- Last moving housing of a 20 kg robot arm. It bends between the forearm's cheeks and carries the tool's reducer.
- Datum: where the bend axis (y) crosses the tool axis (x), in mm.
- Bend reducer's output: 76 across, at y = −31, with twelve M4 threads on a 57 circle and two 4 mm dowels, 57 apart, standing out 5.5. A hard steel ring, 66 across and 2 thick, lies under the screws' heads.
- Opposite: a steel stub shaft with a 68 spigot and a 98 flange with six M5 on an 84 circle, seated at y = 40.
- Tool reducer: 90 body, 27.5 deep, seated at x = 105, twelve M4 on a 102 circle. Its input shaft has a 35 × 10 bearing at x = 36 to 46. A 148 ring covers it, with four M4 on a 132 circle.
- Two 30 mm mitre gears mesh in grease at the datum.
- Cheeks 154 apart; their 116 carriers, with the bend reducer and its screws, reach in to y = −39 and 52, and the reducer's fixed 90 body to y = −35. The fork's floor is 149 behind.
- 178 N m peak, IP54, 300 a year.

Weight here loads every joint behind it, so the body is A356, sand-cast round cores and then machined. It is a barrel of 70 mm radius, 150 mm wide, with 2 mm to each cheek. Pockets of 122 mm in both ends clear the carriers by 3 mm and leave walls of about 9 mm. The front corners swing at √(105² + 75²) = 129 mm and so pass the fork's floor.

An 8 mm web takes the bend output in a shallow 76.04 mm seat, with twelve M4 screws through it. The dowels stand in slots 4.08 wide and 5 long that point at the axis, so only the seat centres the joint. The pocket's floor round this seat lies at y = −34, just 1 mm from the reducer's fixed body. A sand casting can be that far out and rub, so the floor is cast 2.5 mm proud there and faced, 96 mm across, in one set-up with the seat.

Behind the web the gear chamber is cored 126 mm across, and a 68 mm bore into it seats the stub shaft. The front bore is 90.04 mm. The small bearing's seat is 35.02 mm, a sliding fit, because the reducer already locates that shaft. Two plugged M8 ports at the back change the grease.

CAD program (CadQuery, mm):

```python
"""Wrist body."""

import cadquery as cq

STOCK = 2.5  # machining stock on castings
LIGHT_WALL = 7
PRINT = 30  # length of core prints
LEAD = 0.8  # lead-in chamfer of seats
SLIP = 0.04
FLOAT = 0.02  # play of the bearing ring that slides into place
PLUG = (8, 8, 1)
PITCH = {3: 0.5, 4: 0.7, 5: 0.8, 6: 1, 8: 1.25, 10: 1.5, 12: 1.75, 20: 2.5}
CLEAR = {3: 3.4, 4: 4.5, 5: 5.5, 6: 6.6, 8: 9, 10: 11, 12: 13.5}
GAUGE = (5, 6)  # each axis has a reamed hole in both of its links; a gauge with two pins enters them at the axis's zero

# axis 5 has the unit of axis 6 with a higher ratio
UNIT_BODY, UNIT_DEPTH, UNIT_RISE, UNIT_FACE = 90, 27.5, 21, 76
OUTPUT_PCD = 57

# bolt circles: radius, start, angle, count
UNIT_BOLTS = (102 / 2, 0, 360, 12)
OUTPUT_BOLTS = (OUTPUT_PCD / 2, 15, 360, 12)
TRUNNION_BOLTS = (84 / 2, 30, 360, 6)
NOSE_RING_BOLTS = (132 / 2, 45, 360, 4)

DOWEL_D, DOWEL_LENGTH, DOWEL_SUNK = 4, 12, 6.5
SLOT_ROOM, OUTPUT_SLOT_PLAY = 1, 0.08  # of a dowel along its slot, and of an output's dowels across theirs
WRIST_R, WRIST_HALF, WRIST_FACE, WRIST_POCKET = 70, 75, 105, 122
BEND_SEAT = -52
BEND_OUT, BEND_WEB = BEND_SEAT + UNIT_RISE, 8
TRUNNION_SEAT, TRUNNION_SPIGOT, TRUNNION_FLANGE = 40, 68, (98, 6)
TWIST_BEARING = (17, 35, 10)
TWIST_BEARING_AT = 36
MITRE_PORTS = [(-8, 0), (13, 0)]
WRIST_GAUGES = (-84.5, -66, 97)  # on the underside: y in the cheek and in the wrist, x beside axis 6, whose other hole is the tool's pin hole


def seat(origin, x_dir, normal):
    """A workplane on a face, with its z out of the material."""
    return cq.Workplane(cq.Plane(origin, x_dir, normal))


def turned(profile, axis):
    """A revolve of (radius, level) corners about X or Y; a third number rounds the corner."""
    corners = [(p[1], p[0], 0) if axis == "X" else (p[0], p[1], 0) for p in profile]
    half = cq.Sketch().face(cq.Wire.makePolygon([cq.Vector(*c) for c in corners], close=True))
    for p, corner in zip(profile, corners):
        if len(p) > 2:
            half = half.vertices(cq.selectors.NearestToPointSelector(corner)).fillet(p[2]).reset()
    way = (1, 0, 0) if axis == "X" else (0, 1, 0)
    return cq.Workplane("XY").placeSketch(half).revolve(360, (0, 0, 0), way)


def bored(side, mouth, d, depth, lead=LEAD):
    """The tool for a round seat that is open towards its side, with a lead-in chamfer."""
    out = 1 if side[0] == "+" else -1
    r, floor = d / 2, mouth - out * depth
    chamfer = [(r, mouth - out * lead)] if lead else []
    return turned([(0, floor), (r, floor), *chamfer, (r + lead, mouth), (0, mouth)], side[-1])


def tapped(m, depth):
    """Drill, thread diameter, thread depth and drilled depth of a tapped hole."""
    return round(m - PITCH[m] + 0.01, 1), m, depth, depth + 2 * PITCH[m]


outside = turned(
    [(0, -WRIST_HALF), (WRIST_R, -WRIST_HALF, 3), (WRIST_R + 1, 0), (WRIST_R, WRIST_HALF, 3), (0, WRIST_HALF)], "Y"
).union(
    turned([(0, 20), (54, 20), (60, 70, 25), (WRIST_HALF, 90, 6), (WRIST_HALF, WRIST_FACE + STOCK), (0, WRIST_FACE + STOCK)], "X")
)

pocket, pad, chamber, far = WRIST_POCKET / 2, UNIT_BODY / 2 + 1, TRUNNION_SPIGOT / 2 - STOCK, WRIST_HALF + PRINT
web_top = BEND_OUT + BEND_WEB + STOCK
room = turned(
    [
        (0, -far),
        (pocket, -far),
        (pocket, BEND_OUT - 3, 3),
        (pad, BEND_OUT - 3),
        (pad, BEND_OUT - 3 - STOCK),
        (20, BEND_OUT - 3 - STOCK),
        (20, web_top),
        (chamber, web_top),
        (chamber, TRUNNION_SEAT + STOCK),
        (pocket, TRUNNION_SEAT + STOCK, 3),
        (pocket, far),
        (0, far),
    ],
    "Y",
)
room = room.union(
    cq.Workplane("XZ", origin=(0, web_top, 0)).circle(WRIST_R - LIGHT_WALL).extrude(-(TRUNNION_SEAT - 16 - web_top))
)
# boss of the twist shaft's bearing
room = room.cut(
    cq.Workplane("YZ", origin=(chamber - 4, 0, 0)).circle((TWIST_BEARING[1] + 26) / 2).extrude(WRIST_R - chamber + 4)
)
room = room.union(
    turned(
        [
            (0, 20),
            (14, 20),
            (14, 60),
            (24, 60),
            (24, WRIST_FACE - 27),
            (UNIT_BODY / 2 - STOCK, WRIST_FACE - 27),
            (UNIT_BODY / 2 - STOCK, WRIST_FACE + PRINT),
            (0, WRIST_FACE + PRINT),
        ],
        "X",
    )
)

TWIST_SEAT = (TWIST_BEARING_AT + TWIST_BEARING[2] + 1, TWIST_BEARING_AT - 0.5)  # reducer 6 locates the shaft, so this bearing floats
shaft_room = WRIST_FACE - UNIT_DEPTH - 1.5
casting = outside.cut(room)

# front face, seat of reducer 6 and room for the twist shaft
casting = (
    casting.cut(bored("+X", WRIST_FACE + 6, 2 * WRIST_HALF + 16, 6, lead=0))
    .cut(bored("+X", WRIST_FACE, UNIT_BODY + SLIP, UNIT_DEPTH + 1.5))
    .cut(bored("+X", shaft_room, 52, 18, lead=0))
)

# way to the bearing seat, bearing seat and way for the mitre gear
casting = (
    casting.cut(bored("+X", shaft_room - 18, TWIST_BEARING[1] + 11, shaft_room - 18 - TWIST_SEAT[0], lead=0))
    .cut(bored("+X", TWIST_SEAT[0], TWIST_BEARING[1] + FLOAT, TWIST_SEAT[0] - TWIST_SEAT[1]))
    .cut(bored("+X", TWIST_SEAT[1], TWIST_BEARING[1] - 2, 10, lead=0))
)

# screws of reducer 6 and ring screws
front = seat((WRIST_FACE, 0, 0), (0, 1, 0), (1, 0, 0))
casting = casting.copyWorkplane(front).polarArray(*UNIT_BOLTS).cboreHole(*tapped(4, 12.5))
casting = casting.copyWorkplane(front).polarArray(*NOSE_RING_BOLTS).cboreHole(*tapped(4, 10))

# floor round the bend output: 1 mm from the reducer's fixed body; in one set-up with the seat
casting = casting.cut(bored("-Y", BEND_OUT - 9, UNIT_BODY + 6, 6, lead=0))
# seat of the bend output
casting = casting.cut(bored("-Y", BEND_OUT - 3, UNIT_FACE + SLIP, 3))

# output bolts
bend = seat((0, BEND_OUT, 0), (1, 0, 0), (0, -1, 0))
casting = casting.copyWorkplane(bend).polarArray(*OUTPUT_BOLTS).hole(CLEAR[4], BEND_WEB + 1)

# radial slots for the dowels that stand out of the reducer: the seat centres the link, and the dowels only clock it
casting = (
    casting.copyWorkplane(bend)
    .pushPoints([(-OUTPUT_PCD / 2, 0), (OUTPUT_PCD / 2, 0)])
    .slot2D(DOWEL_D + SLOT_ROOM, DOWEL_D + OUTPUT_SLOT_PLAY)
    .cutBlind(-(DOWEL_LENGTH - DOWEL_SUNK + 1))
)

# trunnion seat, gear chamber and trunnion screws
casting = (
    casting.cut(bored("+Y", TRUNNION_SEAT + 6, TRUNNION_FLANGE[0] + 8, 6, lead=0))
    .cut(bored("+Y", TRUNNION_SEAT, TRUNNION_SPIGOT, TRUNNION_SEAT - BEND_OUT - BEND_WEB))
    .copyWorkplane(seat((0, TRUNNION_SEAT, 0), (1, 0, 0), (0, 1, 0)))
    .polarArray(*TRUNNION_BOLTS)
    .cboreHole(*tapped(5, 11.5))
)

# grease ports, for taper plugs
casting = (
    casting.copyWorkplane(seat((-WRIST_R - 1, 0, 0), (0, 1, 0), (-1, 0, 0)))
    .pushPoints(MITRE_PORTS)
    .cboreHole(PLUG[0] - PLUG[2], PLUG[0], 11, 13)
)

# gauge holes
casting = (
    casting.copyWorkplane(seat((0, WRIST_GAUGES[1], -WRIST_R - 0.5), (1, 0, 0), (0, 0, -1)))
    .pushPoints([(0, 0)])
    .hole(*GAUGE)
)
casting = (
    casting.copyWorkplane(seat((WRIST_GAUGES[2], 0, -WRIST_HALF), (1, 0, 0), (0, 0, -1)))
    .pushPoints([(0, 0)])
    .hole(*GAUGE)
)

result = casting
```
